- Forearm of an arm prosthesis: carries a powered hand on a limb socket and houses the electronics. 150 a year.
- Datum: wrist centre, X to the fingers, Y to the thumb side, Z out of the hand's back.
- Hand's ring: 44 mm skirt from X -19 to -7, with M3 threads at X -13.5, at 45, 135, 225 and 315 degrees; 50 mm collar in front.
- Limb socket: enters from the elbow end; threads at (-204, 5), faces at Z ±41.4.
- Hinge plates: on flats at Z ±46, round the elbow axis (-232, 5), with 8 mm pivots whose 12 mm heads lie inside. The upper arm folds toward +Y.
- Battery: 54 x 35 x 20.5 at (-58, 1, 2.5), leaving toward -Y through a 78 x 25 hatch centred at X -60.5. Two M2.5 screws, 69.4 mm apart along X, hold the hatch. The pack's plug, 12 mm wide, sits on its elbow end, sends its leads toward +Y and slides out with it.
- Power board: at X -26, M2 screws at Y, Z (-7.6, -10.6) and (16.4, 0).
- Switch: 15 mm hole at (-101, -2, -29.5). M8 charging socket at (-108.5, -26.3, 0). Both need 2 mm panels.
- Load: 5 N m bending at the wrist. Sweat.

The shape has to blend a round wrist into a wide elbow and hold a battery well, so at 150 a year I sinter it in PA12 and paint it. No mould is needed, and the well, board bosses and panels grow in one piece.

Strength doesn't set the wall. At the wrist, 5 N m on a 49 mm tube with a 44.3 mm bore gives about 1.3 MPa. The countersunk ring screws do: their cones are 1.7 mm deep and the wall there is about 2.4 mm. Most of the outer wall is 2.5 mm.

The battery well has 1.5 mm walls and 0.5 mm of room on four sides of the pack. The board's insert holes in its front wall are blind, so no metal reaches the cells.

On the +Y side I cut the shell away toward the elbow, where the upper arm folds in. A wing of 18 mm radius remains round each pivot. The pivot holes are 0.4 mm oversize for epoxy, since the metal hinge plates carry the fits.

The model, in build123d:

```python
"""Forearm shell."""

import functools
import math
from bisect import bisect
from itertools import accumulate
from build123d import *

POTTING = 0.2
CLEAR = {2: 2.2, 2.5: 2.7, 3: 3.4, 4: 4.3}
SINK = {2.5: 5.6, 3: 6.72}
PRINT_PLAY = 0.3
POWER_X, POWER_BOSS_D, POWER_INSERT_L = -26, 6, 3
POWER_HOLES = [(-7.6, -10.6), (16.4, 0)]
SKIRT_D = 44
SKIRT_X = -19
RING_SCREW_X = -13.5
RING_SCREW_ANGLES = (45, 135, 225, 315)
RING_HEAD_R = 24.3
ARM_ROWS = [(-255, -32, 37, -46, 46, (2.3, 2.3, 2.3), 4), (-200, -31, 33, -45, 45, (2.3, 2.3, 2.3), 1), (-160, -30, 28, -43, 43, (2.3, 2.3, 2.3), -1),
            (-115, -28.5, 24, -34, 35.5, (2.2, 2.2, 2.2), -2), (-70, -26.5, 24, -27.5, 29, (2.1, 2.1, 2.1), -1), (-30, -25, 24.5, -25, 25.5, (2, 2, 2), 0.5),
            (-7, -24.5, 24.5, -24.5, 24.5, (2, 2, 2), 0.5)]
ARM_WALL = 2.5
LIMB_RIM_X = -205
TRIM = [(-116, 40), (-123, 24), (-138, 14.5), (-165, 13), (-195, 19), (-218, 22.5)]  # the shell's window, seen from the side
ELBOW_AT, WING_R, WING_Z, HEEL = (-232, 5), 18, 46, [(-214, -16), (-207, -23), (LIMB_RIM_X, -40)]
HINGE_EYE_R = 14
HINGE_W = 11
HINGE_L = 28
LIMB_SCREW, LIMB_LAND_Z = (ELBOW_AT[0] + HINGE_L, ELBOW_AT[1]), 41.4
PACK = (54, 35, 20.5)
PACK_AT = (-58, 1, 2.5)
BAY_WALL = 1.5
PACK_END = PACK_AT[0] - PACK[0] / 2
CHANNEL_L = 7
CHANNEL_W = 13
WINDOW_Y = (2, 14)
HATCH_X = -60.5
HATCH_Y = -17.5
HATCH_L = 78
HATCH_W = 25
HATCH_SCREW_PITCH = 69.4
HATCH_SCREWS = (HATCH_X + HATCH_SCREW_PITCH / 2, HATCH_X - HATCH_SCREW_PITCH / 2)
SWITCH_AT, SWITCH_HOLE, PANEL_T = (-101, -2, -29.5), 15, 2
JACK_AT = (-108.5, -26.3, 0)
JACK_NECK = 8  # major diameter of the neck's thread
JACK_FLATS = 7.3  # across the neck's two flats
PIVOT_D = 8
PIVOT_HEAD_D = 12
PIVOT_Z = 44
X, Y, Z = (1, 0, 0), (0, 1, 0), (0, 0, 1)
CUT, KEEP = Mode.SUBTRACT, Mode.INTERSECT
UP = (Align.CENTER, Align.CENTER, Align.MIN)
SIDES = (1, -1)


def polar(radius, angle):
    return radius * math.cos(math.radians(angle)), radius * math.sin(math.radians(angle))


def about(middle, width):
    return middle - width / 2, middle + width / 2


def aim(at, along):
    """A place whose Z points along a direction."""
    return Location(Plane(at, z_dir=along))


def brick(x, y, z, mode=Mode.ADD):
    """A box between three pairs of limits."""
    with Locations(tuple(sum(pair) / 2 for pair in (x, y, z))):
        Box(*(abs(pair[1] - pair[0]) for pair in (x, y, z)), mode=mode)


def rod(at, along, d, length, mode=Mode.ADD):
    """A boss or a hole from a point along a direction."""
    with Locations(aim(at, along)):
        Cylinder(d / 2, length, align=UP, mode=mode)


def sink(at, along, thread):
    """A 90 degree countersink whose mouth lies at a point, with the room over it."""
    head, shank = SINK[thread], CLEAR[thread]
    with Locations(aim(at, along)):
        Cone(head / 2, shank / 2, (head - shank) / 2, align=UP, mode=CUT)
    rod(at, -Vector(along), head, 3, CUT)


def section(y0, y1, z0, z1, n, mid, relief=0.0):
    """An outline across X, widest at the height mid. n: how full it is above at +Y, above at -Y and below; 2 is an ellipse. relief draws its +Y side along X."""
    y, half, edges = (y0 + y1) / 2, (y1 - y0) / 2, []
    for high, powers in ((z1 - mid, n[:2]), (z0 - mid, (n[2], n[2]))):
        fine = []
        for k in range(401):
            t, power = k * math.pi / 400, 2 / powers[k > 200]
            fine.append(Vector(relief * max(math.cos(t), 0) ** 3, y + half * math.copysign(abs(math.cos(t)) ** power, math.cos(t)), mid + high * (math.sin(t) ** power if 0 < k < 400 else 0)))
        run = [0, *accumulate((b - a).length for a, b in zip(fine, fine[1:]))]
        spots = [(bisect(run, s := run[-1] * k / 12) - 1, s) for k in range(1, 12)]
        points = [fine[0], *(fine[i] + (fine[i + 1] - fine[i]) * ((s - run[i]) / (run[i + 1] - run[i])) for i, s in spots), fine[-1]]
        ways = [Vector(0, 0, way * high).normalized() * (run[-1] / 12) for way in SIDES]
        edges.append(Edge.make_spline(points, ways, parameters=list(range(13)), scale=False))
    return Wire(edges)


def rounded(row, depth, how):
    """Rows that close an end over a depth, as a "dome" or as a "barrel" about Y."""
    x, y0, y1, z0, z1, n, mid = row
    y, out = (y0 + y1) / 2, []
    for f in (0.12, 0.2, 0.3, 0.4, 0.5, 0.6, 0.7, 0.8, 0.87, 0.93, 0.97, 0.99, 1):
        fy = f if how == "dome" else 1
        out.append((x + depth * (1 - math.sqrt(1 - f * f)), y + (y0 - y) * fy, y + (y1 - y) * fy, mid + (z0 - mid) * f, mid + (z1 - mid) * f, n, mid))
    return out


def even(rows, count):
    """Rows at even steps, on curves that pass through the given ones without overshoot."""
    flat = [(*r[:5], *r[5], r[6]) for r in rows]
    steps = [math.hypot(b[0] - a[0], max(abs(v - u) for u, v in zip(a[1:5], b[1:5]))) for a, b in zip(flat, flat[1:])]
    rates = [[(v - u) / h for u, v in zip(a, b)] for a, b, h in zip(flat, flat[1:], steps)]
    slopes = [rates[0], *([2 * p * q / (p + q) if p * q > 0 else 0 for p, q in zip(a, b)] for a, b in zip(rates, rates[1:])), rates[-1]]
    out = []
    for i in range(count):
        s, k = i * sum(steps) / (count - 1), 0
        while k < len(steps) - 1 and s > steps[k]:
            s, k = s - steps[k], k + 1
        t, h = s / steps[k], steps[k]
        r = [(1 + 2 * t) * (1 - t) ** 2 * a + t * (1 - t) ** 2 * h * p + t * t * (3 - 2 * t) * b + t * t * (t - 1) * h * q for a, b, p, q in zip(flat[k], flat[k + 1], slopes[k], slopes[k + 1])]
        out.append((*r[:5], tuple(r[5:8]), r[8]))
    return out


def skin_rows(rows, wall=0.0, start=None, end=None, count=20):
    """Evenly spaced rows (x, y0, y1, z0, z1, n, mid). start, end: (depth, how) closes that end. With a wall: the room inside, which runs past open ends."""
    if wall:
        near = [(rows[max(k - 1, 0)], rows[min(k + 1, len(rows) - 1)]) for k in range(len(rows))]
        rows = [(r[0], *(r[i] + wall * math.hypot(1, (b[i] - a[i]) / (b[0] - a[0])) * (1 if i % 2 else -1) for i in range(1, 5)), *r[5:]) for r, (a, b) in zip(rows, near)]
    for way, how in ((1, start), (-1, end)):
        first, *rest = rows[::way]
        first = (first[0] + way * (wall if how else -bool(wall)), *first[1:])
        rows = ((rounded(first, way * (how[0] - wall), how[1]) if how else [first]) + rest)[::way]
    return even(rows, count)


def body(rows, wall=0.0, spine=Pos, **ends):
    """A smooth solid through rows."""
    return Solid.make_loft([spine(r[0], 0, 0) * section(*r[1:]) for r in skin_rows(rows, wall, **ends)])


@functools.cache
def arm_body(wall=0.0):
    return body(ARM_ROWS, wall)


def socket_side(inset=0.0):
    """The shell seen along Z: a window at +Y that shows the limb socket, and a wing round the elbow axis."""
    x, y = ELBOW_AT
    with BuildSketch() as side:
        with BuildLine():
            top = Spline(*[(u + inset, v - inset) for u, v in TRIM], (x, y + WING_R - inset), tangents=((-0.3, -1), (-1, 0)), tangent_scalars=(1, 1))
            wing = ThreePointArc(top @ 1, (x - WING_R, y), (x, y - WING_R))
            heel = Spline(wing @ 1, *HEEL, tangents=((1, 0), (0, -1)))
            Polyline(heel @ 1, (0, HEEL[-1][1]), (0, (top @ 0).Y), top @ 0)
        make_face()
    return side.sketch


def hatch_outline(play=0.0):
    with BuildSketch(Plane.XZ.offset(-HATCH_Y)) as outline:
        with Locations((HATCH_X, PACK_AT[2])):
            RectangleRounded(HATCH_L + 2 * play, HATCH_W + 2 * play, 4 + play)
    return outline.sketch


def eye_bar(radius, width, length):
    """A flat bar along X with an eye round the elbow axis."""
    with BuildSketch() as bar:
        Circle(radius)
        with Locations((length / 2, 0)):
            SlotCenterToCenter(length, width)
        fillet([v for v in bar.vertices() if 0 < v.X < radius], 10)
    return bar.sketch


channel = (PACK_END - CHANNEL_L, PACK_END)
panels = [(aim(SWITCH_AT, Z), 19), (aim(JACK_AT, Y), 13)]  # flat seats, whose Z points inward
with BuildPart() as shell:
    add(arm_body())
    extrude(Pos(*ELBOW_AT) * eye_bar(HINGE_EYE_R, HINGE_W, HINGE_L), WING_Z, both=True)  # flat lands for the hinge plates
    with BuildPart(mode=CUT):
        add(arm_body(ARM_WALL))
        brick((SKIRT_X - 1.8, 0), about(0, 80), about(0, 80), CUT)
        rod((0, 0, 0), (-1, 0, 0), SKIRT_D - 2, 2 - SKIRT_X)  # leaves a rib behind the wrist ring's seat
        brick(about(PACK_AT[0], PACK[0] + 1 + 2 * BAY_WALL), about(0, 80), about(PACK_AT[2], PACK[2] + 1 + 2 * BAY_WALL), CUT)  # the battery's well
        brick((channel[0] - BAY_WALL, PACK_END), (-40, WINDOW_Y[0]), about(PACK_AT[2], CHANNEL_W + 2 * BAY_WALL), CUT)
        brick(about(HATCH_X, HATCH_L + 3), (-40, HATCH_Y + 2), about(PACK_AT[2], HATCH_W + 3), CUT)
        for x in HATCH_SCREWS:
            rod((x, -40, PACK_AT[2]), Y, 8, HATCH_Y + 46.5, CUT)
        for place, flat in panels:
            with Locations(place):
                rod((0, 0, PANEL_T), (0, 0, -1), flat + 3, 10, CUT)
        for side in SIDES:
            rod((*LIMB_SCREW, side * LIMB_LAND_Z), (0, 0, side), 9, 5, CUT)
    extrude(socket_side(), 60, both=True, mode=KEEP)
    rod((0, 0, 0), (-1, 0, 0), SKIRT_D + PRINT_PLAY, 0.6 - SKIRT_X, CUT)
    for a in RING_SCREW_ANGLES:
        out = Vector(0, *polar(1, a))
        rod((RING_SCREW_X, 0, 0), out, CLEAR[3], 30, CUT)
        sink(Vector(RING_SCREW_X, 0, 0) + out * RING_HEAD_R, -out, 3)
    with BuildSketch(Plane.YZ.offset(PACK_END - 0.5)):
        with Locations((PACK_AT[1] + PACK[1] / 2 - 30, PACK_AT[2])):
            RectangleRounded(60, PACK[2] + 1, 3)
    extrude(amount=PACK[0] + 1, mode=CUT)
    brick(channel, (HATCH_Y - 1, WINDOW_Y[1]), about(PACK_AT[2], CHANNEL_W), CUT)
    extrude(hatch_outline(0.2), 20, mode=CUT)
    for x in HATCH_SCREWS:
        rod((x, HATCH_Y, PACK_AT[2]), Y, 3.5, 5.5, CUT)
    well = PACK_END + PACK[0] + 0.5  # the power board stands on the well's front wall
    for at in POWER_HOLES:
        rod((POWER_X, *at), (-1, 0, 0), POWER_BOSS_D, POWER_X - well)
        rod((POWER_X, *at), (-1, 0, 0), 3, POWER_INSERT_L + PRINT_PLAY, CUT)  # blind, so that no metal meets the cells
    for place, flat in panels:
        with Locations(place):
            rod((0, 0, 0), (0, 0, -1), flat, 10, CUT)
            rod((0, 0, PANEL_T), Z, flat, 4, CUT)
    rod(SWITCH_AT, Z, SWITCH_HOLE, PANEL_T, CUT)
    with BuildSketch(Plane(JACK_AT, x_dir=X, z_dir=Y)):
        Circle((JACK_NECK + PRINT_PLAY) / 2)
        Rectangle(2 * JACK_NECK, JACK_FLATS + PRINT_PLAY, mode=KEEP)
    extrude(amount=PANEL_T, mode=CUT)
    for side in SIDES:
        out = (0, 0, side)
        rod((*ELBOW_AT, side * 40), out, PIVOT_HEAD_D + 2 * POTTING, PIVOT_Z - 40, CUT)
        rod((*ELBOW_AT, side * 40), out, PIVOT_D + 2 * POTTING, 10, CUT)
        rod((*LIMB_SCREW, side * 40), out, CLEAR[3], 10, CUT)

result = shell.part
```
